Three ball nuts raise a robot's platform through three round columns, and this piece ties them together so that none can turn with its screw. From the centre, the nuts lie on a 296 mm circle, one to the rear and the others 120 degrees either side; each has a 34 mm body pointing up, a 57 mm flange below, and three M5 screws on a 45 mm circle, the first to the rear, that go on into the 60 mm column above. Each nut pushes up with up to 9 kN and, lifting, twists with 4.7 N m; if an overrun runs the nuts against the stops on their screws, the drive can twist each with 8.8 N m before its current limit holds it. Inductive sensors end 113.5 mm ahead of the centre, 75 and 93 mm to one side, and have to see a metal edge about 1.5 mm away. The piece travels 60 mm, plus 2 mm over at the top and 2.5 at the bottom, in a 74 mm space; 100 a year.

Travel and overrun leave 9.5 mm of height, so this is one flat 6 mm plate. The lifting force passes straight through it, squeezed between nut flange and column, and hardly bends it.

Its real load is twist. Three nuts at 4.7 N m make 14 N m in lifting, and at 8.8 N m against the stops they make 26.4 N m, the most there is; over a 148 mm radius that is 59 N sideways at each column.

The outline is a triangle whose corners are rounded to 38 mm about the nuts. That covers the 57 mm flanges and 60 mm columns, and puts a straight front edge 112 mm from the centre, 1.5 mm from the sensors. Inductive sensors see S235 from further off than aluminium.

The nut bodies pass 34.5 mm holes, and the screws 5.5 mm ones. A 140 mm hole in the middle saves 0.7 kg. The plate is laser-cut, its screw holes are drilled, and it is zinc-plated.

CAD program (build123d, mm):

```python
"""Lift yoke."""

from functools import cache
from math import cos, radians, sin
from build123d import *

LIFT_Y = 60
MODULE = 2
IDLER_TEETH = 108
SCREW_TEETH = 40
SCREW_R, SCREW_ANGLES = MODULE * (IDLER_TEETH + SCREW_TEETH) / 2, (90, 210, 330)
JACKS = [(SCREW_R * cos(radians(a)), LIFT_Y + SCREW_R * sin(radians(a))) for a in SCREW_ANGLES]
NUT_PCD = 45
YOKE_T = 6
YOKE_R = SCREW_R + 76
Z = Vector(0, 0, 1)
CUT = Mode.SUBTRACT


def circle_of(pcd, count, start=45, about=(0, 0)):
    return [(about[0] + pcd / 2 * cos(radians(start + 360 * k / count)), about[1] + pcd / 2 * sin(radians(start + 360 * k / count))) for k in range(count)]


def shifted(points, by):
    return [(x + by[0], y + by[1]) for x, y in points]


ORIGIN = [(0, 0)]
YOKE_SCREWS = [p for x, y in JACKS for p in circle_of(NUT_PCD, 3, 90, (x, y - LIFT_Y))]


def rounds(d, start, end, points=ORIGIN, mode=Mode.ADD, on=Location()):
    with Locations(*(on * Pos(x, y, (start + end) / 2) for x, y in points)):
        Cylinder(d / 2, abs(end - start), mode=mode)


def holes(d, points=ORIGIN, start=-200, end=200, on=Location()):
    rounds(d, start, end, points, CUT, on)


def outline(corners, radius=0, on=Location()):
    with BuildSketch(Plane(on)) as sketch:
        Polygon(*corners, align=None)
        if radius:
            fillet(sketch.vertices(), radius)
    return sketch.sketch


def plate(corners, thickness, radius=0):
    extrude(outline(corners, radius), thickness, dir=Z)


@cache
def make_lift_yoke():
    jacks = shifted(JACKS, (0, -LIFT_Y))
    with BuildPart() as p:
        plate(circle_of(2 * YOKE_R, 3, 90), YOKE_T, 38)
        holes(140)
        holes(34.5, jacks)
        holes(5.5, YOKE_SCREWS)
    return p.part


result = make_lift_yoke()
```
